This is the lower right longitudinal of a laser cutter's welded bed, and also its cable way. We need 200 a year. Measure along it from the bed's front end, and across from its centre line, 245 above the floor. The bed is 4,458 long.

Posts 150 x 100 stand on it at 50, 910, 1770, 2630, 3490 and 4408. Cross tubes 150 high meet its inner face at the same places. Legs 100 square stand under it at 50, 1770, 3490 and 4408, 15 outboard. A post midway between legs brings down up to 6 kN. Carts 160 high roll underneath.

Ten cables of 5 to 12 mm enter at the front end and leave upward at 3890. Four more, of 3 to 6 mm, leave through the outer face at 50, 39 above centre. The side covers' M6 screws come from below, 50 outboard, at 274.5, 834.5, 1394.5, 1954.5, 2503.5, 3063.5, 3623.5 and 4183.5.

The girder must be a beam and a closed duct at once, so I take square hollow section, sawn to 4,458 mm. S235 welds readily to the posts and cross tubes. At 150 x 150 x 6 it matches the cross tubes' height and clears the carts by 10 mm.

The worst span is 1,720 mm with 6 kN in the middle: 2,580 N m over a section modulus of 153,000 mm³ gives 17 MPa, and the sag is about 0.26 mm. Stiffness sets the size here, not strength.

The 6 mm wall also gives the cover screws six pitches of M6 thread, so no nuts are needed inside. The trunk cables leave through a 64 mm hole in the top wall, in the last bay, where no post stands between the legs. A 30 mm hole in the outer wall serves the four thin cables, and ends 9 mm below the tube's corner radius.

CAD program (CadQuery, mm):

```python
"""Low girder right. The solid's origin lies on the centre line at mid-length, 2229 behind the front end; x points outboard, y to the rear, z up.
The sizes below are the machine's: their y starts 390 in front of the girder, their z at the floor."""

import cadquery as cq


def row(count, pitch, middle=0):
    return [middle + (k - (count - 1) / 2) * pitch for k in range(count)]


HALF = 1100
LENGTH = 4850
SKIRT = 168
SHEET = 2
CABINET_D = 390
BED_Y = (CABINET_D, LENGTH - SHEET)
BED_L, BED_MID, BED_X = BED_Y[1] - BED_Y[0], sum(BED_Y) / 2, 1080
LOW_GIRDER = (150, 150, 6)
POST = (150, 100, 6)
BED_BOTTOM = SKIRT + SHEET
LOW_TOP = BED_BOTTOM + LOW_GIRDER[1]
LOW_X = BED_X - LOW_GIRDER[0] / 2
LOW_AT = cq.Vector(LOW_X, BED_MID, BED_BOTTOM + LOW_GIRDER[1] / 2)
ZONE = 860
STATIONS = [BED_Y[0] + POST[1] / 2 + k * ZONE for k in range(5)] + [BED_Y[1] - POST[1] / 2]
TRUNK_Y = 4280
TRUNK_D = 64
PANEL_Y = row(2, BED_L / 2, BED_MID)
SIDE_SCREWS = [(1055, y) for y in row(4, 560)]
ARM_AT = cq.Vector(HALF, STATIONS[0], 295)
ARM_WAY = 30
ARM_WAY_Z = -11


def tube(length, section, middle):
    """Cold-formed hollow section, EN 10219, along y."""
    u, v, wall = section
    bore = (
        cq.Workplane("XY", origin=middle)
        .box(u - 2 * wall, length, v - 2 * wall)
        .edges("|Y")
        .fillet(wall)
    )
    return (
        cq.Workplane("XY", origin=middle)
        .box(u, length, v)
        .edges("|Y")
        .fillet(2 * wall)
        .cut(bore)
    )


wall = LOW_GIRDER[2]

screw_holes = (
    cq.Workplane("XY", origin=(0, 0, BED_BOTTOM))
    .pushPoints([(x, panel + y) for panel in PANEL_Y for x, y in SIDE_SCREWS])
    .circle(6 / 2)
    .extrude(wall)
)

# it carries the ten trunk cables and the four thin ones
trunk_hole = (
    cq.Workplane("XY", origin=(LOW_X, TRUNK_Y, LOW_TOP))
    .circle(TRUNK_D / 2)
    .extrude(-wall)
)
arm_hole = (
    cq.Workplane("YZ", origin=(BED_X, ARM_AT.y, ARM_AT.z + ARM_WAY_Z))
    .circle(ARM_WAY / 2)
    .extrude(-wall)
)

girder = (
    tube(BED_L, LOW_GIRDER, LOW_AT)
    .cut(screw_holes)
    .cut(trunk_hole)
    .cut(arm_hole)
)

# the piece's own origin lies at LOW_AT
result = girder.translate(LOW_AT * -1)
```
